- Holds a magnetic encoder over the end of a leg joint in a powered exoskeleton; a magnet turns with the joint underneath.
- Datum: the joint's axis, and the flat seat on the fixed block beside it.
- Seat: two 3 mm dowels on the centreline, 56 and 76 mm from the axis, standing 3 mm proud; two M3 threads 66 mm out, 7 mm either side.
- Encoder: 10 mm nose, 4 mm long below its flange; flange 37 mm long, set across the centreline, with M3 clearance holes 14.5 mm either side of the axis.
- The magnet's face lies 2 mm beyond the seat's plane. The gap to the nose must be 1 mm, and the nose centred within 0.1 mm.
- Room: up to 82 mm from the axis at the block's end, 15 mm either side of the centreline there.
- Load: the 12 g encoder and its cable. Indoors. 40 a year.

The gap sets the thickness. A 4 mm nose through a 3 mm plate stands 1 mm past the seat's plane, and the magnet is 2 mm away, so 1 mm is left. A flat plate of 3.04 mm 6061 does it without a spacer.

Laser cutting gives the outline, but not holes that centre an encoder. The nose's seat and both dowel holes are reamed on the mill, each with 0.02 mm of play. The screws then only clamp, through 3.4 mm clearance holes, and the encoder goes back on centre after service; only its zero must be set again.

Round the nose the plate is a 40 mm disc, which backs the whole 37 mm flange. Its two M3 threads have six pitches in the plate, enough for 12 g. From there a 26 mm wide arm runs to 81 mm from the axis, inside the room at the block, with 6 mm corners. It is tumbled, then anodised with the three reamed holes plugged: a coat of 10 to 20 µm would close them by 0.01 to 0.02 mm and take up their play.

The model, in build123d:

```python
"""Encoder arm. Two dowels and a reamed seat centre the encoder on its magnet."""

from build123d import *

SHEET = 3.04
CLEAR = {3: 3.4, 4: 4.5, 5: 5.5, 6: 6.6, 8: 9, 10: 11}
ENCODER_SCREWS, ENCODER_ARM_SCREWS = [(0, -14.5), (0, 14.5)], [(66, -7), (66, 7)]
ENCODER_DOWELS, ENCODER_NOSE = [(56, 0), (76, 0)], 10


def on_axis(axis, point, level):
    u, v = point
    return Vector({"X": (level, u, v), "Y": (u, level, v), "Z": (u, v, level)}[axis])


def mouth(axis, point, start, end):
    """A place at start whose Z points away from end."""
    out = on_axis(axis, (0, 0), start - end).normalized()
    return Plane(on_axis(axis, point, start), x_dir=on_axis(axis, (1, 0), 0), z_dir=out).location


def turned(profile, places=(Location(),), mode=Mode.ADD):
    """Revolves an outline of (radius, z) about Z at each place."""
    section = Face(Wire.make_polygon([(r, 0, z) for r, z in dict.fromkeys(profile)]))
    with Locations(*places):
        add(Solid.revolve(section, 360, Axis.Z), mode=mode)


def boss(axis, points, d, start, end, lead=0):
    long, r = abs(end - start), d / 2
    turned([(0, 0), (r, 0), (r, lead - long), (r - lead, -long), (0, -long)], [mouth(axis, p, start, end) for p in points])


def hole(axis, points, d, start, end, lead=0):
    deep, r = abs(end - start), d / 2
    turned([(0, 0), (r + lead, 0), (r, -lead), (r, -deep), (0, -deep)], [mouth(axis, p, start, end) for p in points], Mode.SUBTRACT)


def sketch_plane(axis, level):
    return {"X": Plane.YZ.offset(level), "Y": Plane.XZ.offset(-level), "Z": Plane.XY.offset(level)}[axis]


def prism(axis, points, start, end, radius=0, mode=Mode.ADD):
    """Extrudes a polygon with rounded corners."""
    with BuildSketch(sketch_plane(axis, start)) as outline:
        Polygon(*points, align=None)
        if radius:
            fillet(outline.vertices(), radius)
    extrude(outline.sketch, abs(end - start), dir=on_axis(axis, (0, 0), end - start).normalized(), mode=mode)


def pad(axis, u, v, start, end, radius, mode=Mode.ADD):
    prism(axis, [(u[0], v[0]), (u[1], v[0]), (u[1], v[1]), (u[0], v[1])], start, end, radius, mode)


def span(size, middle=0):
    return middle - size / 2, middle + size / 2


CENTRE = [(0, 0)]

with BuildPart() as part:
    boss("Z", CENTRE, 40, 0, SHEET)
    pad("Z", (0, 81), span(26), 0, SHEET, 6)
    hole("Z", CENTRE, ENCODER_NOSE + 0.02, SHEET, 0)
    hole("Z", ENCODER_SCREWS, 3, SHEET, 0)
    hole("Z", ENCODER_DOWELS, 3.02, SHEET, 0)
    hole("Z", ENCODER_ARM_SCREWS, CLEAR[3], SHEET, 0)

result = part.part
```
